A toy robot's chest armour has a narrow slot, 2.0 × 7.3 mm with 0.4 mm corners, through a wall 1.4 mm thick, and it needs a red jewel that fills it and hides its edge. With the slot's centre as datum, a higher block of the armour begins 1.85 mm to one side; the space behind the wall is open. The piece carries no load but a child's fingernail, and 60,000 a year have to go in quickly by hand.

It is an ornament, so what counts is a clean edge and a quick, sure fit. I make it in two steps: a plug that finds the slot, and a face that covers it.

The plug is 1.9 × 7.2 mm, 0.05 mm clear on each side, and 1.6 mm long. It reaches right through the wall and gives the glue the slot's whole depth. The face is 2.5 × 7.8 mm, so it overlaps the slot by 0.25 mm all round and hides both gap and glue. It still stays 0.6 mm away from the higher block.

The face stands only 0.9 mm proud and its edges are rounded by 0.4 mm, which leaves a fingernail little to catch. The polycarbonate is coloured an opaque red, since a clear face would show the gap and the glue through it. It is injection moulded, parted where face meets plug, with the gate on the plug's hidden end.

The part in OpenSCAD (millimetres):

```openscad
// Side lens, drawn in its place on the armour: the slot's centre is at x = -8.65, z = 61.5,
// the wall's outer face at y = -14.6, and the lens looks toward -y.

$fn = 96;

DRAFT = 1;
SIDE_LENS = [-9.9, -7.4, 57.6, 65.4, -15.5];
SIDE_LENS_PLUG = 1.6;
face = 14.6;
eps = 0.01;

function grown(outline, by) =
    [outline[0] - by, outline[1] + by, outline[2] - by, outline[3] + by];

// One corner of a pad: a drafted post of radius corner, its top rim rounded by edge.
module post(height, corner, edge, taper) {
    rim_z = height - edge;
    rim_r = corner - rim_z * tan(taper) - edge / cos(taper);
    steps = $fn / 4;
    rotate_extrude()
        polygon(concat(
            [[0, 0], [corner, 0]],
            [for (i = [0 : steps])
                let (a = taper + (90 - taper) * i / steps)
                [rim_r + edge * cos(a), rim_z + edge * sin(a)]],
            [[0, height]]
        ));
}

// A drafted block from base to top over an outline: [u0, u1, v0, v1]. corner and edge round it.
module pad(outline, base, top, corner, edge, taper = DRAFT) {
    translate([0, 0, base])
        mirror([0, 0, top < base ? 1 : 0])
            hull()
                for (u = [outline[0] + corner, outline[1] - corner],
                     v = [outline[2] + corner, outline[3] - corner])
                    translate([u, v, 0])
                        post(abs(top - base), corner, edge, taper);
}

rotate([90, 0, 0])
    union() {
        pad(SIDE_LENS, face, -SIDE_LENS[4], 0.7, 0.4);
        pad(grown(SIDE_LENS, -0.3), face + eps, face - SIDE_LENS_PLUG, 0.45, 0.3, 0);
    }
```
